On top of a chemical cabinet, a disc damper in the exhaust collar is set by hand. This part turns its shaft and shows how the disc stands. Distances along the shaft count from the collar's axis.

- Shaft: 12 mm, with a flat 2 mm from its axis, from 79.2 to 109.2 mm. The flat is parallel to the disc and has M4 threads at 87.2 and 101.2 mm.
- The shaft's bush ends at 79 mm.
- Room for a full turn: the cabinet's top lies 24 mm below the shaft's axis. The head of a locking screw starts 22 mm from that axis and reaches along to 81 mm. The cabinet's rear edge is at 120 mm.
- Air load on the disc: at most 2 N at its 50 mm radius, or 0.1 N m.
- Laboratory air with traces of acid fumes, 15 to 40 °C.
- Yearly need: 25.

A flat plate does both jobs. Screwed to the shaft's flat it lies parallel to the disc, so its edge shows the disc's angle without a scale.

Its width comes from the room around it. At 40 mm, with its outer face 6 mm from the shaft's axis, the edges sweep a radius of √(20² + 6²) = 20.9 mm. That passes the locking screw's head by at least 1.1 mm and the cabinet's top by 3.1 mm. It is still wide enough for two fingers: 0.1 N m / 40 mm = 2.5 N at each edge.

Along the shaft it covers the 30 mm flat and starts 0.2 mm from the bush, so it also keeps the shaft from sliding inward. Two 4.5 mm holes take M4 screws, and two screws stop it from twisting on the flat.

I rout it from 4 mm PP sheet, which doesn't corrode in the fumes. The corners have a 6 mm radius, for the fingers.

The part in build123d (millimetres):

```python
"""Damper handle. Lies in the blade's plane, and so shows its angle."""

from build123d import *

COLLAR_D = 110
DAMPER_D = 100
DAMPER_T = 4
DAMPER_PLAY = 0.2
DAMPER_HANDLE = (40, 30)
BUSH_L = 24
CUT = Mode.SUBTRACT
CLEAR = {3: 3.4, 4: 4.5, 5: 5.5, 6: 6.6, 8: 9}  # ISO 273 medium


def span(x0, x1, y0, y1, radius=0, mode=Mode.ADD):
    """A rectangle by its edges, in the open sketch."""
    with Locations(((x0 + x1) / 2, (y0 + y1) / 2)):
        if radius:
            RectangleRounded(x1 - x0, y1 - y0, radius, mode=mode)
        else:
            Rectangle(x1 - x0, y1 - y0, mode=mode)


def holes(d, points):
    """Round holes in the open sketch."""
    with Locations(*points):
        Circle(d / 2, mode=CUT)


BUSH_END = COLLAR_D / 2 + BUSH_L
HANDLE_Z = BUSH_END + DAMPER_PLAY
HANDLE_SCREWS = [(0, HANDLE_Z + 8), (0, HANDLE_Z + 22)]
SHAFT_FLATS = ((-DAMPER_D / 2 - DAMPER_PLAY, DAMPER_D / 2 + DAMPER_PLAY), (HANDLE_Z, HANDLE_Z + DAMPER_HANDLE[1]))

with BuildPart() as handle:
    with BuildSketch():
        span(-DAMPER_HANDLE[0] / 2, DAMPER_HANDLE[0] / 2, *SHAFT_FLATS[1], 6)
        holes(CLEAR[4], HANDLE_SCREWS)
    extrude(amount=DAMPER_T)

result = handle.part
```
